A pair of these links lets the earthed pole shaft push each pole's contact carrier shut. The carrier's pin may be live, so we want at least 14 mm of surface between the two pins' metal.

From the pole shaft's axis, y to the rear and z up, with the breaker open: the shaft's pin is at (10.51, 32.34) and the carrier's at (44, 10). To close, the shaft turns 50° and the carrier 18° about (72, −76). Both pins are 7.94 mm, with heads and clips up to 12 mm across. Each pair straddles 6 mm plates, between shoulders 15.4 mm apart. The carrier's body begins 8 mm behind its pin.

Closed, the contact springs load a pair with 0.6 kN. A 105 kA peak adds an estimated 3 kN, still to be tested, so allow 2 kN of compression per link. Life is 8,000 operations without regreasing. With six in a breaker, we need 18,000 a year.

A steel link would carry the force but make the mechanism live. G10, glass cloth in epoxy, is strong and insulates, and flat links can be routed from sheet without tooling.

The pins set the hole centres at 40.26 mm. Between 12 mm clips that leaves 28 mm of surface, twice what is asked.

Thickness is 4 mm. As a strut, the link buckles at about π² × 18,000 × (15 × 4³ / 12) / 40.3² = 8.8 kN, against 2 kN. Buckling strength falls with the cube of thickness, so 2 mm would give only 1.1 kN and fail. Two 4 mm links also fit beside the 6 mm plates with 0.7 mm of play each.

The ends have a 7.5 mm radius. This leaves 3.5 mm of laminate round each hole and clears the carrier's body by 0.5 mm.

The 8 mm holes run directly on the pins with 0.06 mm of clearance. Pressure there is 2,000 / (8 × 4) = 63 MPa at the fault's peak, which the laminate bears without a bush.

CAD program (build123d, mm):

```python
"""Pole link, drawn along y from the centre of its carrier hole, with its thickness along x.
CARRIER_LUG and POLE_AXIS are (y, z) from the breaker's own datum, and serve only to give the length."""

from math import acos, atan2, cos, degrees, dist, radians, sin
from build123d import *

ADD = Mode.ADD
CUT = Mode.SUBTRACT
ORIGIN, BOTH = (0, 0), (-1, 1)


def polar(centre, radius, angle):
    return centre[0] + radius * cos(radians(angle)), centre[1] + radius * sin(radians(angle))


def heading(start, end):
    return degrees(atan2(end[1] - start[1], end[0] - start[0]))


CARRIER_LUG = (172, 290)
POLE_AXIS = (128, 280)
OUTER_T = 4
POLE_ARM = 34
POLE_SWING = 50
POLE_ARM_ANGLE = 72
ARM_TIP, ARM_TIP_CLOSED = (polar(POLE_AXIS, POLE_ARM, POLE_ARM_ANGLE - a) for a in (0, POLE_SWING))
POLE_LINK = dist(ARM_TIP, CARRIER_LUG)


def side(x):
    return Plane.YZ.offset(x)


def discs(d, *centres, mode=ADD):
    with Locations(*centres):
        Circle(d / 2, mode=mode)


def web(a, radius_a, b, radius_b, mode=ADD):
    """Two round ends and the tangents between them: an arm, a link or a slot."""
    way, spread = heading(a, b), degrees(acos((radius_a - radius_b) / dist(a, b)))
    a1, a2, b1, b2 = (polar(p, r, way + s * spread) for p, r in ((a, radius_a), (b, radius_b)) for s in BOTH)
    add(Face(Wire([Edge.make_line(a1, b1), Edge.make_three_point_arc(b1, polar(b, radius_b, way), b2),
                   Edge.make_line(b2, a2), Edge.make_three_point_arc(a2, polar(a, -radius_a, way), a1)])), mode=mode)


length = POLE_LINK
radius = 7.5
thickness = OUTER_T
hole = 8

with BuildPart() as part:
    with BuildSketch(side(0)):
        web(ORIGIN, radius, (length, 0), radius)
        discs(hole, ORIGIN, (length, 0), mode=CUT)
    extrude(amount=thickness)

result = part.part
```
